A shaken feed track stands on two upright spring leaves, 25 wide; this part holds their lower ends and the shaker's motor. Datum: the track's middle (x), the front leaf's front face (y, to the rear) and the base's top (z), in mm.

The front leaf is 0.3 thick and is gripped from z 29 to 39. The rear one has its front face at y 66 and is gripped from z 51 to 61. Each has two M3 screws 16 apart. The base has four M4 holes, at x ±7, y 21.5 and 37.5. A power supply, 31.5 high, begins at y 46 and runs under the rear leaf.

The 25 mm motor has its face at x 12.5 and its axis at y 40, z 61, with a 7 mm pilot and two M3 threads 17 apart along y. Its shaft points to -x, where a rod eye sweeps a 10 mm radius.

With a full tube the rear leaf presses down with 35 N and the front one pulls up with 26 N; at 30 Hz the crank pushes 18 N each way and shifts both by up to 21 N. Two a year.

The power supply decides the shape: a foot 27 mm deep stands in front of it, with 3 mm to spare, and an arm reaches over it at z 34.5, again 3 mm clear. The arm is at least 11.5 mm thick and 25 wide, so the rear leaf's peak of 56 N at 23 mm gives 56 x 23 / (25 x 11.5² / 6) = 2.3 MPa.

I print it in PETG lying on its side. The whole side view then lies in the layers, which carry the leaf forces along their length, and no supports are needed.

The leaves bear on flat seats with M3 inserts, and M4 inserts in the foot take screws from under the base. The motor sits on a 3 mm plate with a 7.2 mm hole for its pilot. Beside that plate the top drops to z 46, 15 below the shaft, which leaves 5 mm under the sweeping rod eye.

CAD program (CadQuery, mm):

```python
"""Pedestal."""

import cadquery as cq

SIDES = (-1, 1)
M3_CLEAR = 3.4
BASE_TOP = 33
NEST = cq.Vector(-86, 225, 133)
TRACK_HALF = 12.5
SPRING_LEAF = (2 * TRACK_HALF, 56, 0.3)
LEAF_GRIP = 10
LEAF_PITCH = 16
LEAVES = [cq.Vector(NEST.x, 294, 90), cq.Vector(NEST.x, 360, 112)]  # the middles of their front faces
PEDESTAL_Y, PEDESTAL_BOLTS = (310, 337), [(x, y) for x in (-7, 7) for y in (315.5, 331.5)]
SHAKER = cq.Vector(NEST.x + TRACK_HALF, 334, 94)
SHAKER_PLATE = 3
SHAKER_PITCH = 17
SUPPLY = (125, 50, 31.5)

PEDESTAL_AT = cq.Vector(NEST.x, PEDESTAL_Y[0], BASE_TOP)


def edge_at(x, y, z):
    """The edge whose middle is at a point."""
    return cq.selectors.NearestToPointSelector((x, y, z))


def make_pedestal():
    """Origin: on the base, at the middle of the foot's front edge, which is y 16 in the brief. It carries the leaves and the shaker's motor, and reaches over the supply."""
    motor, (front, rear) = SHAKER - PEDESTAL_AT, (at - PEDESTAL_AT for at in LEAVES)
    depth, seat, grip, under = PEDESTAL_Y[1] - PEDESTAL_Y[0], front.y + SPRING_LEAF[2], LEAF_GRIP - SPRING_LEAF[1] / 2, SUPPLY[2] + 3
    deck = motor.z - 15
    toe = front.z + grip - LEAF_GRIP - 6
    screw_drop = (SPRING_LEAF[1] - LEAF_GRIP) / 2

    body = (
        cq.Workplane("YZ")
        .polyline([
            (0, 0), (depth, 0), (depth, under), (rear.y, under),
            (rear.y, rear.z + grip), (rear.y - 9, rear.z + grip), (rear.y - 9, deck), (seat + 10, deck),
            (seat + 3, front.z + grip), (seat, front.z + grip), (seat, front.z + grip - LEAF_GRIP - 2), (0, toe),
        ])
        .close()
        .extrude(TRACK_HALF, both=True)
        .edges(edge_at(0, depth, under) + edge_at(0, rear.y, under) + edge_at(0, rear.y - 9, deck))
        .fillet(2)
        .edges(edge_at(0, 0, toe))
        .fillet(3)
    )

    plate_middle = motor.x - SHAKER_PLATE / 2
    plate = (
        cq.Workplane("YZ", origin=(motor.x - SHAKER_PLATE, 0, 0))
        .polyline([
            (motor.y - 16, deck), (motor.y - 13, motor.z + 13), (motor.y + 13, motor.z + 13),
            (rear.y - 8, rear.z + grip), (rear.y - 8, deck),
        ])
        .close()
        .extrude(SHAKER_PLATE)
        .edges(edge_at(plate_middle, motor.y - 13, motor.z + 13) + edge_at(plate_middle, motor.y + 13, motor.z + 13))
        .fillet(8)
    )

    return (
        body.union(plate)
        # the motor's hole with its lead-in, and its two screws
        .copyWorkplane(cq.Workplane("YZ", origin=motor.toTuple()))
        .pushPoints([(0, 0)])
        .cskHole(7.2, 7.2 + 2 * 0.5, 90)
        .copyWorkplane(cq.Workplane("YZ", origin=motor.toTuple()))
        .pushPoints([(s * SHAKER_PITCH / 2, 0) for s in SIDES])
        .hole(M3_CLEAR)
        # insert seats for the screws at the leaves' lower ends
        .copyWorkplane(cq.Workplane("XZ", origin=(0, seat, front.z - screw_drop)))
        .pushPoints([(s * LEAF_PITCH / 2, 0) for s in SIDES])
        .hole(3 + 1, 7)
        .copyWorkplane(cq.Workplane("ZX", origin=(0, rear.y, rear.z - screw_drop)))
        .pushPoints([(0, s * LEAF_PITCH / 2) for s in SIDES])
        .hole(3 + 1, 7)
        # insert seats for the bolts through the base
        .copyWorkplane(cq.Workplane("YX"))
        .pushPoints([(y - PEDESTAL_AT.y, x) for x, y in PEDESTAL_BOLTS])
        .hole(4 + 1, 10)
    )


result = make_pedestal()
```
